Gas enters the cooker through this fitting, which points down behind the rear panel. It joins a steel pipe of 15.9 mm outside diameter, coming from above, to the customer's hose. The hose has a G1/2 union nut and seals with a flat washer.

Natural gas arrives at 20 mbar; all burners together use 9 kW. The joint to the pipe must be permanent and tight, and can be made hot.

Fitters pull hard on hose nuts. That torque must go into a steel bracket, 1.9 mm thick, which surrounds the fitting near its upper end and can be cut to suit its shape. The pipe must not twist. There has to be room for a second spanner too.

From the fitting's axis it is 23 mm to the rear panel and at least 32 mm to the wall. Kitchens are damp. We build 40,000 cookers a year.

A hexagon answers the torque: the bracket gets a matching hole, and a spanner fits the same flats. So I saw the nipple from S235 hexagon bar, 23.8 mm across flats, and turn and thread it. The hexagon stays 16 mm long, enough for the bracket at its top and a spanner below. Its corners reach 13.7 mm from the axis, well clear of panel and wall.

The pipe enters a socket 16 mm wide and 10 mm deep. The gap of about 0.06 mm all round draws in brazing metal. Zinc plating follows after brazing, since the heat would spoil it.

The male G1/2 end is 20 mm long. A 3 mm relief at the shoulder lets the threading tool run out, and the end is flat, with a ring about 3 mm wide for the washer.

The bore is 12 mm. At 9 kW / 38 MJ/m³ = 0.24 l/s, the gas moves at only 2 m/s, so little pressure is lost. The thinnest wall, at the relief, is 3.1 mm.

The model, in OpenSCAD:

```openscad
/*
Inlet nipple. G1/2 male, with a flat end for the hose's washer.

Drawn upside down: the thread points up from z = 0, the shoulder, and the pipe's end of the hexagon lies lowest.
*/

$fn = 96;

G_HALF = 20.955;
G_HALF_CORE = 18.2;
G_HALF_L = 20;
G_HALF_CHAMFER = 1.3;
NIPPLE_AF = 23.812;
NIPPLE_HEX = 16;
NIPPLE_BORE = 12;
NIPPLE_SOCKET = 16;
NIPPLE_SEAT = 10;
NIPPLE_RELIEF = 3;

eps = 0.01;

// A solid of revolution about z from its (radius, z) corners.
module turned(profile) {
    rotate_extrude() polygon(profile);
}

module hexagon(across, low, high) {
    translate([0, 0, low])
        cylinder(d = across / cos(30), h = high - low, $fn = 6);
}

r = G_HALF / 2;
core = G_HALF_CORE / 2;

module nipple() {
    difference() {
        union() {
            hexagon(NIPPLE_AF, -NIPPLE_HEX, 0);
            turned([
                [0, -eps],
                [core, -eps],
                [core, NIPPLE_RELIEF],
                [r, NIPPLE_RELIEF],
                [r, G_HALF_L - G_HALF_CHAMFER],
                [r - G_HALF_CHAMFER, G_HALF_L],
                [0, G_HALF_L]
            ]);
        }
        translate([0, 0, -NIPPLE_HEX - eps])
            cylinder(d = NIPPLE_BORE, h = NIPPLE_HEX + G_HALF_L + 2 * eps);
        translate([0, 0, -NIPPLE_HEX - eps])
            cylinder(d = NIPPLE_SOCKET, h = NIPPLE_SEAT + eps);
    }
}

nipple();
```
